- One of a pair that carries the moving end of a guided air cylinder. Distances run back from the rod's front end, retracted.
- Front: seated 2.5 mm deep in a yoke, held by an M8 screw that enters by 16.7 mm.
- Two PTFE-lined bushes, 20 mm long, centred at 27.5 and 97.5 mm. The rear wiper's lip lies at 114 mm and must never lose the rod.
- Stroke 80.8 mm forward, up to 0.5 m/s.
- Load per rod: 196 N across it, acting 43.5 mm ahead of the front end. Bending at most 0.3 mm there.
- The running surface can't be gripped when the screw is turned.
- Free space behind, to 255 mm.
- Washed daily. 1,000 a year.

Bending sets the diameter. Extended, the load acts 152 mm ahead of the front bush. A 20 mm rod then bends 0.22 mm and sees 196 x 152 / 785 = 38 MPa. A 16 mm rod would bend 0.54 mm.

Length follows from the rear wiper: 114 + 80.8 = 194.8 mm. At 200.5 mm the full diameter still lies under the lip at full stroke.

Daily washing calls for stainless, and the lined bushes don't need a hardened surface, so 304 will do. I start from bar ground to 20 f7, which is 19.96 to 19.98 mm, so that only the ends need turning, then polish, because roughness would wear the lining.

The front has an M8 thread 19 mm deep. The tail has an 8 mm hexagon socket, so a key holds the rod while its screw is tightened. A 1.5 mm radius on the tail protects wipers and bushes as the rod is pushed in.

The model, in CadQuery:

```python
"""Guide rod. z = 0 is the tail."""

import math
import cadquery as cq

EDGE = 0.3  # broken edge
DRILL_POINT = 140
PITCH = {3: 0.5, 4: 0.7, 6: 1, 8: 1.25, 10: 1.5}  # ISO 261, coarse
TAP_DRILL = {3: 2.5, 6: 5, 8: 6.8, 10: 8.5}
TAP_RUN_OUT = 3  # pitches of drilled hole under a thread
HOUSING_L = 100
GUIDE_PLAY = 0.04
GAP = 10
GUIDE_D, GUIDE_OVERHANG, TAIL_R = 20, 88, 1.5
TAIL_HEX, TAIL_HEX_L, TAIL_PILOT, TAIL_PILOT_L = 8, 8, 8.2, 10  # a key in its tail holds a guide rod against its screw
ROD_END = 1
ROD_SOCKET = 2.5  # depth of the rods in the yoke
ROD_M = 8
ROD_TAP_DEPTH = 19
YOKE_X = HOUSING_L + GAP
ROD_FRONT = YOKE_X + ROD_SOCKET
GUIDE_L = GUIDE_OVERHANG + ROD_FRONT


def cone_depth(d):
    """Length of a drill's point."""
    return d / 2 / math.tan(math.radians(DRILL_POINT / 2))


def bore(*steps):
    """A stepped hole of (diameter, depth) corners, down from z = 0, as a solid to cut."""
    section = [(0, 0), *[(d / 2, -depth) for d, depth in steps]]
    return cq.Workplane("XZ").polyline(section).close().revolve(360, (0, 0), (0, 1))


def mouth(d, lead):
    return (d + 2 * lead, 0), (d, lead)


def drilled(d, depth):
    """The blind end of a drilled hole."""
    return (d, depth), (0, depth + cone_depth(d))


def drill_depth(m, depth):
    return depth + TAP_RUN_OUT * PITCH[m]


def blind_thread(m, depth):
    return *mouth(m, EDGE), (m, depth), (TAP_DRILL[m], depth), *drilled(TAP_DRILL[m], drill_depth(m, depth))


thread = bore(*blind_thread(ROD_M, ROD_TAP_DEPTH)).translate((0, 0, GUIDE_L))
pilot = bore(*mouth(TAIL_PILOT, ROD_END), *drilled(TAIL_PILOT, TAIL_PILOT_L)).rotate((0, 0, 0), (1, 0, 0), 180)
tail_hex = cq.Workplane("XY").polygon(6, TAIL_HEX / math.cos(math.radians(30))).extrude(TAIL_HEX_L)

rod = (
    cq.Workplane("XY")
    .circle((GUIDE_D - GUIDE_PLAY) / 2)
    .extrude(GUIDE_L)
    .faces("<Z")
    .edges()
    .fillet(TAIL_R)
    .faces(">Z")
    .edges()
    .chamfer(EDGE)
    .cut(thread)
    .cut(pilot)
    .cut(tail_hex)
)

result = rod
```
